The front of each foot of a toy robot needs a contrasting armour plate that covers the seam between the foot's two halves and takes the bumps when the robot runs into a wall. The foot ends in a flat, from 6 to 29 mm above the floor. It is 25 mm wide low down, 22.4 mm at 18 mm above the floor and 12.4 mm at 26.3 mm, and rounds off to nothing at 29 mm. From the seam in its middle, each side of the flat falls back by 1.2°. Two round holes, 2.72 mm across, go through the foot's 2.2 mm wall in the seam, at 12 and 24.5 mm above the floor. The foot is of ABS. The plate may stand up to 8 mm forward and must have no edge that catches a child's finger. Each robot takes two, which makes 200,000 a year.

The same plastic as the foot can be cemented to it, so this is a moulding in ABS.

The plate is 22 mm wide and 22 mm high. Its flanks lean 10°, which gives fingers little to catch. Its outline stays within the flat, which rounds off above: it is 22 mm wide from 6.6 to 18 mm above the floor, and narrows from there to 9 mm at 27.2 mm and 2 mm at 28.7 mm. That leaves no more than 0.7 mm of the flat's seam bare at either end. With a plainer outline, 23 mm wide up to 21 mm above the floor and still 12.6 mm at 29 mm, the upper corners would stand some 2 mm past the flat's edge, with a gap of about 1 mm behind them that can catch a finger or its nail. The front is a low roof: 5.6 mm proud at its highest, 19 mm above the floor, and lower toward top and bottom. A shallow groove runs down the ridge.

The back is hollowed by the same 1.2° as the foot's two sides, so that it lies flat on both. A pocket, 2.6 mm deep, is cored behind the thickest part, which would otherwise sink. It narrows upward with the outline, which keeps 2 mm of wall beside it. Just above it 4.9 mm stay solid, and may still show a slight sink in front. Two pegs of 2.6 mm, 2.8 mm long, go into the seam's holes and set height and angle while the cement dries.

The part in CadQuery (millimetres):

```python
"""Toe cap. It lies on the flat of the toe, which its draft makes a low roof.
Y is the height above the floor, called z below; Z points forward from the flat, and is called h. The seam lies at X = 0."""

import math
import cadquery as cq


def both(half):
    """A symmetric outline from its right half."""
    return (*half, *((-x, z) for x, z in reversed(half)))


DRAFT = 1.2
PEG_D = 2.6
# The outline stays within the toe's flat, which rounds off above: no edge overhangs it
TOE_CAP, TOE_CAP_SIDE, TOE_PEGS = both(((11, 6.6), (11, 18), (4.5, 27.2), (1, 28.7))), ((5, 1.6), (19, 5.6), (30, 3)), (12, 24.5)  # (x, z), (z, h), z


def grown(points, by):
    """An outline moved outward all round."""
    flat = [cq.Vector(*p) for p in points]
    normals = [(b - a).cross(cq.Vector(0, 0, 1)).normalized() for a, b in zip(flat, flat[1:] + flat[:1])]
    moved = [p + (m + n) * (by / (1 + m.dot(n))) for p, m, n in zip(flat, normals[-1:] + normals, normals)]
    return tuple((q.x, q.y) for q in moved)


def loft(*outlines):
    """A ruled loft through outlines of points in space."""
    wires = [cq.Wire.makePolygon([cq.Vector(*p) for p in points], close=True) for points in outlines]
    return cq.Workplane(obj=cq.Solid.makeLoft(wires, True))


def stack(*levels):
    """A loft through outlines, each given as (h, outline)."""
    return loft(*([(x, z, h) for x, z in points] for h, points in levels))


def lean(height, draft=DRAFT):
    return abs(height) * math.tan(math.radians(draft))


def roof(h, fall):
    return ((-14, -2), (14, -2), (14, h - fall), (0, h), (-14, h - fall))


def across(z, points):
    return [(x, z, h) for x, h in points]


part = stack((-0.5, TOE_CAP), (7, grown(TOE_CAP, -lean(7.5, 10))))
part = part.intersect(loft(*(across(z, roof(h, 1)) for z, h in TOE_CAP_SIDE)))
part = part.cut(loft(*(across(z, ((-0.5, h + 0.25), (0, h - 0.25), (0.5, h + 0.25))) for z, h in TOE_CAP_SIDE)))
part = part.cut(loft(*(across(z, roof(0, lean(14))) for z in (0, 40))))
# The pocket narrows upward with the outline
part = part.cut(stack((-1, both(((8.7, 14.3), (8.7, 18), (5.7, 22.2)))), (2.6, both(((7.8, 17.6), (7.8, 18), (5.8, 20.8))))))
pegs = (
    cq.Workplane("XY", origin=(0, 0, -2.8))
    .pushPoints([(0, z) for z in TOE_PEGS])
    .circle(PEG_D / 2)
    .extrude(3.8)
)
part = part.union(pegs)

result = part
```
